One pull by the wearer's good hand must free five cables from a chest pack, without power. The part you design locks them all and is that release.

Datum: the axis of a 2.8 mm hole through four noses in a row, with x = 0 at the centre of the last one. That nose is 21 mm wide; the others are 13 mm wide, at x = -24, -48 and -72. In each hole the part must stand behind the shoulders of the cable fittings, each of which may push on it with 100 N. The top of the last nose is 9.9 mm above the hole, with a rounded notch at x = 0, 0.7 mm deep and 6.25 mm in radius, to hold the part in place.

It is pulled toward +x with one finger, at an estimated 10 N idle and 55 N in a full grip. It must not work loose, and must go back by hand. 20 a year.

Everything here can be one piece of wire: the lock, the handle and the catch. I take hard-drawn 304 stainless, 2.5 mm thick, for its spring and its resistance to sweat, and bend it in one plane. Two sections share each fitting's push, so 100 N gives 100 / (2 x 4.9) = 10 MPa in shear.

The straight leg reaches to x = -82, some 3.5 mm past the farthest nose, and its tip is chamfered to find the holes.

At the other end the wire turns back through two bends of 8 mm radius. They leave an opening 19.5 mm high, enough for a finger. The returning leg comes down over the last nose to a knee of 5 mm radius, which drops 0.7 mm into the notch. A ring bent just as it sits would only touch the notch and press with nothing. So the model shows the pin free, with its knee 1.5 mm below its seat. The ring gives about 5.5 N/mm and the hole's play takes 0.15 mm, so the knee then presses with 5.5 x 1.35 = 7 N. Beyond the knee a 9 mm tail flares up at 30° and rides over the nose's edge when the pin is pushed home.

The model, in build123d:

```python
"""Release pin."""

import math
from build123d import *

PACK_L = 210
DRIVES = ("thumb", "index", "middle", "ring")
DRIVE_X = -89.5
DRIVE_PITCH = 24
NOSE_X = PACK_L / 2 - DRIVE_X
NOSE_H = 16
NOSE_TIP = 12.5
SOCKET_X = 233.5
BELL_L = 8
PACK_FERRULE_L = 16
GROOVE_AT = 4
LEAD_IN = 0.5
NOSE_END = SOCKET_X + PACK_FERRULE_L + BELL_L
PIN_D = 2.5
PIN_DROP = 3.1
PIN_PAST = 10
PIN_RING_AT, PIN_RING_R, PIN_RING_H, PIN_KNEE_R, PIN_CATCH, PIN_TAIL, PIN_FLARE = 32, 8, 22, 5, 0.7, 9, 30
PIN_PRESS = 1.5  # the free knee stands this far below its seat, so that it presses into the notch


def sin(degrees):
    return math.sin(math.radians(degrees))


def cos(degrees):
    return math.cos(math.radians(degrees))


def tape_course(pulleys, lead=0, tail=0):
    """The centre line of a wire laid round pulleys (u, v, radius; positive to the left, 0 at a free end).
    Gives its steps as (start, heading, length, radius, turn); lead and tail are its lengths on the first and last pulley."""
    runs = []
    for (u0, v0, r0), (u1, v1, r1) in zip(pulleys, pulleys[1:]):
        span = math.hypot(u1 - u0, v1 - v0)
        runs.append((math.degrees(math.atan2(v1 - v0, u1 - u0) - math.asin((r1 - r0) / span)), math.sqrt(span ** 2 - (r1 - r0) ** 2)))
    steps = []
    for k, (u, v, r) in enumerate(pulleys):
        before = runs[k - 1][0] if k else runs[0][0] - (math.degrees(lead / r) if r else 0)
        after = runs[k][0] if k < len(runs) else runs[-1][0] + (math.degrees(tail / r) if r else 0)
        if r:
            turn = math.copysign((math.copysign(1, r) * (after - before)) % 360, r)
            steps.append((Vector(u + r * sin(before), v - r * cos(before)), before, math.radians(turn) * r, r, turn))
        if k < len(runs):
            steps.append((Vector(u + r * sin(after), v - r * cos(after)), after, runs[k][1], 0, 0))
    return steps


PIN_L = (len(DRIVES) - 1) * DRIVE_PITCH + PIN_PAST


def knee_centre():
    """Height above the cable fittings' axis, which lies PIN_DROP above the holes: the knee lies in the notch in the top of the last nose."""
    top = (NOSE_H + (NOSE_TIP - NOSE_H) * (SOCKET_X + GROOVE_AT - NOSE_X) / (NOSE_END - NOSE_X)) / 2
    return top - PIN_CATCH + PIN_D / 2 + PIN_KNEE_R


def release_pin_course():
    """From the tip through all four noses, round the finger ring, and back to the knee that clips it in."""
    knee = PIN_DROP + knee_centre() - PIN_PRESS
    tail = (-PIN_KNEE_R * sin(PIN_FLARE) - PIN_TAIL * cos(PIN_FLARE), knee - PIN_KNEE_R * cos(PIN_FLARE) + PIN_TAIL * sin(PIN_FLARE), 0)
    return tape_course([(-PIN_L, 0, 0), *((PIN_RING_AT, v, PIN_RING_R) for v in (PIN_RING_R, PIN_RING_H - PIN_RING_R)), (0, knee, -PIN_KNEE_R), tail])


course = release_pin_course()
(start, heading, long, _, _) = course[-1]
ends = [step[0] for step in course] + [start + Vector(cos(heading), sin(heading)) * long]
with BuildPart() as part:
    with BuildLine():
        for (a, toward, _, r, _), b in zip(course, ends[1:]):
            if r:
                TangentArc(a, b, tangent=(cos(toward), sin(toward)))
            else:
                Line(a, b)
    with BuildSketch(Plane.YZ.offset(-PIN_L)):
        Circle(PIN_D / 2)
    sweep()
    chamfer([part.edges().filter_by(GeomType.CIRCLE).sort_by_distance(end)[0] for end in (ends[0], ends[-1])], LEAD_IN)

result = part.part
```
